- Parts a lathe's coolant tank into a settling room, where dirty coolant drips in, and a clean room.
- Datum: the inner faces of the tank's left wall and floor.
- The tank is 876.2 mm wide inside and 141.2 mm high up to the ledges along its top. Its lower corners are rounded to 1.9 mm.
- Normal coolant level: 113 mm above the floor.
- The pump draws up to 25 litres a minute through an opening in the right wall, 180 to 350 mm behind this part.
- Two runners for the chip trays cross the tank at mid-width, with their undersides at 141.2 mm. They need a support here for about 300 N.
- Fine steel chips must stay in the settling room.
- 300 a year.

The outline follows the tank: 876.2 x 141.2 mm with rounded corners. It is welded in, and its upper edge props the runners. Standing on edge, 1.9 mm DC01 carries 300 N easily.

The slots do the work. Their lowest edge is 61 mm above the floor, so what has sunk stays behind. They lie only in the left part, from 61 to 396 mm, because the pump draws at the right wall. The coolant then has to cross the clean room, which gives leftover fines time to settle.

There are thirty slots of 55 x 4 mm in six rows. At the normal level five rows are under the surface, about 5,400 mm² in all, and 25 litres a minute pass at less than 0.1 m/s. The plate is laser cut, with no folds, and coated with the tank.

CAD program (CadQuery, mm):

```python
"""Tank baffle. Fines settle before it; the coolant passes its slots.

x counts from the lathe's left end and z from the shop floor: the inner faces of the tank's left wall and floor are at x = 991.9 and z = 66.9.
"""

import cadquery as cq

T = 1.9
BASE_Z = (40, 420)
BASE_WALL = 25
BASE_FLOOR = BASE_Z[0] + BASE_WALL
TANK_X = (990, 1870)
TANK_Z = (BASE_FLOOR, 210)


def inset(span, gap):
    return span[0] + gap, span[1] - gap


def grid(us, vs):
    return [(u, v) for u in us for v in vs]


x, z = inset(TANK_X, T), inset(TANK_Z, T)

plate = (
    cq.Workplane("XZ", origin=(sum(x) / 2, 0, sum(z) / 2))
    .rect(x[1] - x[0], z[1] - z[0])
    .extrude(-T)
    .edges("|Y")
    .fillet(T)
)

slots = (
    cq.Workplane("XZ")
    .pushPoints(grid(range(1080, 1400, 70), range(130, 200, 12)))
    .slot2D(55, 4)
    .extrude(-T)
)

result = plate.cut(slots)
```
